The swing axis of a large robot arm is driven by a servo motor that hangs its shaft down into a grease-filled gear chamber. This pinion passes the motor's torque to the first wheel.

Measured from the motor's flange face:
- Shaft 35 mm, shoulder at 6 mm, end at 70 mm, with a 10 x 8 key and an M10 thread in its end.
- The end screw pulls on a washer 44 mm across and 4 mm thick.
- Mating wheel: module 3, 106 straight teeth, 60 to 85 mm from the flange; centre distance 195 mm.
- Torque 30 N m without end, 71 N m at peak, in both directions; up to 4,000 rpm.
- The pinion goes in through a 90 mm bore and must end before 88 mm.
- 200 a year.

A centre distance of 195 mm at module 3 leaves 24 teeth, 78 mm over the tips, which passes the 90 mm bore.

The wheel lies mostly beyond the end of the shaft, so the pinion is a long sleeve. Its 56 mm hub sits on the shaft up to the shoulder, and the teeth overhang at the far end. They are 26 mm wide against the wheel's 25. The end screw and washer disappear in a 46 mm counterbore, 14 mm deep; 9 mm of steel remains between it and the tooth roots.

At peak the tooth force is 71 / 0.036 = 2.0 kN, about 77 MPa at the root by the Lewis formula. Wear over many reversals matters more, so the steel is 16MnCr5, turned, hobbed and case-hardened. Hardening distorts it, and at 4,000 rpm the teeth run at 15 m/s, so the bore and the flanks are ground afterwards. The hub is smaller than the 64.5 mm root circle, so the hob runs out freely. The keyway goes right through.

CAD program (FreeCAD, mm):

```python
"""J1 pinion. z = 0 is its toothed end, 85 mm from the motor's flange face; z rises toward the motor."""

import math
import FreeCAD as App
import Part
from FreeCAD import Vector

AXIS = Vector(0, 0, 1)

# A parallel key to DIN 6885, with the depth of its seat in the hub
KEY_WIDE = 10
KEY_ROOM = 3.3


def polar(radius, angle):
    return Vector(radius * math.cos(math.radians(angle)), radius * math.sin(math.radians(angle)), 0)


def stepped(start, *steps, lead=0.5, bore=False):
    """A turned contour from (diameter, end) steps, with every outer corner chamfered."""
    way, points = (-1 if bore else 1), []
    for k, (d, end) in enumerate(steps):
        free = [not 0 <= n < len(steps) or way * (d - steps[n][0]) > 4 * lead for n in (k - 1, k + 1)]
        points += [(d - way * 2 * lead, start), (d, start + lead)] if free[0] else [(d, start)]
        points += [(d, end - lead), (d - way * 2 * lead, end)] if free[1] else [(d, end)]
        start = end
    return points


def bored(start, *steps):
    return stepped(start, *steps, bore=True)


def lathed(outside, inside, spin=0):
    """Revolves the contours, (diameter, z) with z rising; the seam lies at the angle `spin`."""
    points = [Vector(d / 2, 0, z) for d, z in outside + inside[::-1]]
    profile = Part.Face(Part.makePolygon(points + points[:1]))
    return profile.rotated(Vector(), AXIS, spin).revolve(Vector(), AXIS, 360)


BACKLASH = 0.05  # of the module, off each wheel


def tooth_gaps(m, count, span):
    """The gaps between the involute teeth, one of which is on +x."""
    pitch_r = m * count / 2
    pressure = math.radians(20)
    base, root, tip = pitch_r * math.cos(pressure), pitch_r - 1.25 * m, pitch_r + m + 0.2

    def gap(r):
        roll = math.acos(base / max(r, base))
        return math.degrees(math.pi / 2 / count + BACKLASH * m / 2 / pitch_r - math.tan(pressure) + pressure + math.tan(roll) - roll)

    middle = 180 / count
    flanks = [[polar(r, middle + side * gap(r)) for r in (base, 0.6 * base + 0.4 * tip, tip)] for side in (-1, 1)]
    floor = [flanks[1][0], *[polar(root, middle + side * 0.9 * gap(base)) for side in (1, -1)], flanks[0][0]]
    edges = [Part.Arc(*flanks[0]).toShape()]
    edges += Part.makePolygon([flanks[0][2], polar(tip + 0.3, middle), flanks[1][2]]).Edges
    edges += [Part.Arc(*flanks[1][::-1]).toShape()]
    edges += Part.makePolygon(floor).Edges

    face = Part.Face(Part.Wire(edges))
    face.translate(Vector(0, 0, span[0] - 0.1))
    tool = face.extrude(Vector(0, 0, span[1] - span[0] + 0.2))
    return [tool.rotated(Vector(), AXIS, 360 * k / count) for k in range(count)]


def keyway(bore, z0, z1):
    return Part.makeBox(bore / 2 + KEY_ROOM, KEY_WIDE, z1 - z0, Vector(0, -KEY_WIDE / 2, z0))


MODULE = 3
TEETH = 24
SHAFT = 35

# The seam falls in a tooth gap and in the keyway
blank = lathed(stepped(0, (78, 26), (56, 79)), bored(0, (46, 14), (SHAFT, 79)), spin=180 / TEETH)

result = blank.cut(tooth_gaps(MODULE, TEETH, (0, 26))).cut(keyway(SHAFT, 0, 79))
Part.show(result)
```
